Palm and handle of a hand-pulled gripper with five curling fingers. Datum: hub centre on the flat underside, x along the handle, z up.
- Hinge lines: 15.5 mm from (2, 0) at ±44°; 18 mm from the centre at ±117°; 19 mm at 180°.
- Each hinge is a rubber grid, 7.5 x 1.5 mm in section, centred at z 1.55, reaching 2.6 mm inward from its line.
- Fingers are 10 mm wide and 9 mm high. Their faces stand 0.5 mm beyond the line at z 0 and 2.25 mm at z 9. They must stop against the hub at 33.6°.
- Five 0.7 mm lines enter at z 4.5 and leave side by side along x. They can't be pushed round bends. A second piece may be added if it helps.
- The pull knob's front is at x 123; keep 30 mm of line free.
- 27 N pull, held by hand; weight matters.
- Indoors; 10 a year.

Ten a year with branching channels inside points to filament printing, in PLA, with sparse infill for weight. The star and an 87 mm handle share the fingers' 10 x 9 mm section. That leaves 36 mm of free line.

Each stub ends in a face that mirrors the finger's, so the top edges meet at 33.6°. Below it is a blind socket, 7.7 x 1.7 mm, whose end takes the grid's thrust.

Since the lines can't be pushed round bends, the channels open downward. Branches are 1.8 mm square and join one channel 4.6 mm wide, with bends of 3 and 4 mm radius. A recess 3.6 mm deep and 6.8 mm wide takes a flush cover and leaves ledges of 1.1 mm beside the handle's channel. It stops 3.6 mm short of each hinge line, which keeps a 1 mm wall behind the socket and a short closed eye that guides the line. Printed top face down, recess and channels stay open upward.

The model, in build123d:

```python
"""Hub. The star hub and the handle, with the branching cable channel inside."""

import functools
import math
from collections import namedtuple
from build123d import *

WIDTH = 10
HEIGHT = 9
HANDLE_END = 87
HANDLE_UNDERCUT = 1
HUB_FILLET = 1
REAR_ANGLE, REAR_ROOT, REAR_START = 44, 15.5, 2
SIDE_ANGLE, SIDE_ROOT = 117, 18
FRONT_ANGLE, FRONT_ROOT = 180, 19
PITCH = 6.1
NOTCH_ROOT = 1
NOTCH_TOP = 4.5
STRIPS = 3
STRIP_PITCH = 3
STRIP_WIDTH = 1.5
STRIP_THICKNESS = 1.5  # stock sheet
STRIP_LENGTH = 2.2  # free between the bars
BAR_LENGTH = 1.5
SOCKET_FLOOR = 0.7  # the link's back, under the bar
GLUE_LINE = 0.1  # on each side of a hinge grid's bar
FIT = 0.2  # on each side of what drops in
LEAD_IN = 0.3
CABLE_Z = HEIGHT / 2
CABLE_D = 0.7
PASSAGE = 1.8  # half a millimetre round the line, in whole layers
SIDE_BEND = 3
REAR_BEND = 4
COVER_WIDTH = 6.4
COVER_SETBACK = 3.8  # from each first hinge and from the handle's end, which keep a short straight eye
COVER_FILLET = 1
Finger = namedtuple("Finger", "start angle root bend lane")
FINGERS = [
    Finger(REAR_START, REAR_ANGLE, REAR_ROOT, REAR_BEND, 2 * CABLE_D),
    Finger(0, SIDE_ANGLE, SIDE_ROOT, SIDE_BEND, CABLE_D),
    Finger(0, FRONT_ANGLE, FRONT_ROOT, None, 0),
    Finger(0, -SIDE_ANGLE, SIDE_ROOT, SIDE_BEND, -CABLE_D),
    Finger(REAR_START, -REAR_ANGLE, REAR_ROOT, REAR_BEND, -2 * CABLE_D),
]
GRID_LENGTH = STRIP_LENGTH + 2 * BAR_LENGTH
GRID_WIDTH = (STRIPS - 1) * STRIP_PITCH + STRIP_WIDTH
GRID_Z = SOCKET_FLOOR + GLUE_LINE
HINGE_Z = GRID_Z + STRIP_THICKNESS / 2
CABLE_PLAY = (PASSAGE - CABLE_D) / 2
BAND_WIDTH = len(FINGERS) * CABLE_D
CHANNEL_Z = CABLE_Z - PASSAGE / 2
FROM_X = (Align.MIN, Align.CENTER)
UP_TO_X = (Align.MAX, Align.CENTER)


def station(finger, pitches=0):
    """The place on the floor so many pitches beyond a finger's first hinge; x points to the tip."""
    return Pos(finger.start, 0, 0) * Rot(0, 0, finger.angle) * Pos(finger.root + pitches * PITCH, 0, 0)


def hub_route(finger):
    """A cable's way in plan: from its first notch, through the hub, and along its lane to the handle's end."""
    mouth, end = station(finger).position, (HANDLE_END, finger.lane)
    with BuildLine() as route:
        if finger.bend:
            corner = (finger.start + finger.lane / math.tan(math.radians(finger.angle)), finger.lane)
            FilletPolyline(mouth, corner, end, radius=finger.bend)
        else:
            Line(mouth, end)
    return route.wire()


def star(width, setback):
    """The handle and the five stubs in plan, so wide, and ending so far short of the handle's end and the hinges."""
    with BuildSketch() as outline:
        Rectangle(HANDLE_END - setback, width, align=FROM_X)
        for finger in FINGERS:
            with Locations(station(finger, -setback / PITCH)):
                Rectangle(finger.root - setback, width, align=UP_TO_X)
    return outline.sketch


def cover_outline(play=0.0):
    """The cover in plan, with so much play all round."""
    with BuildSketch() as outline:
        add(star(COVER_WIDTH, COVER_SETBACK))
        fillet(outline.vertices(), COVER_FILLET)
        if play:
            offset(amount=play)
    return outline.sketch


@functools.cache
def notch():
    """What one joint takes out of the bar: the V, and a blind socket in each link, on whose end the grid's bar seats."""
    with BuildPart() as cut:
        with BuildSketch(Plane.XZ):
            Polygon((-NOTCH_ROOT / 2, 0), (NOTCH_ROOT / 2, 0), (NOTCH_TOP / 2, HEIGHT), (-NOTCH_TOP / 2, HEIGHT), align=None)
        extrude(amount=WIDTH / 2, both=True)
        with Locations((0, 0, HINGE_Z)):
            Box(GRID_LENGTH, GRID_WIDTH + 2 * GLUE_LINE, STRIP_THICKNESS + 2 * GLUE_LINE)
    return cut.part


def mouths(link):
    """The rims of the sockets and cable passages in a link's end faces."""
    ends = [face for face in link.faces().filter_by(GeomType.PLANE) if face.bounding_box().size.Z > HEIGHT - FIT]
    return [edge for face in ends for rim in face.inner_wires() for edge in rim.edges()]


with BuildPart() as hub:
    with BuildSketch() as outline:
        add(star(WIDTH, 0))
        between_fingers = outline.vertices().sort_by_distance((0, 0, 0))[:len(FINGERS) - 1]
        fillet(between_fingers, HUB_FILLET)
    extrude(amount=HEIGHT)
    with Locations(*map(station, FINGERS)):
        add(notch(), mode=Mode.SUBTRACT)

    # The handle's end leans in toward the underside
    with BuildSketch(Plane.XZ):
        Polygon((HANDLE_END - HANDLE_UNDERCUT, 0), (HANDLE_END, 0), (HANDLE_END, HEIGHT), align=None)
    extrude(amount=WIDTH / 2, both=True, mode=Mode.SUBTRACT)

    # Five branch channels run into one along the handle
    with BuildSketch(Plane.XY.offset(CHANNEL_Z)):
        for finger in FINGERS:
            trace(hub_route(finger), line_width=PASSAGE)
        with Locations((REAR_START, 0)):
            Rectangle(HANDLE_END, BAND_WIDTH + 2 * CABLE_PLAY, align=FROM_X)
    extrude(amount=PASSAGE, mode=Mode.SUBTRACT)
    chamfer(mouths(hub.part), LEAD_IN)

    # The cover's recess; the ledges beside the channels are its seat
    extrude(cover_outline(FIT), amount=CHANNEL_Z, mode=Mode.SUBTRACT)

result = hub.part
```
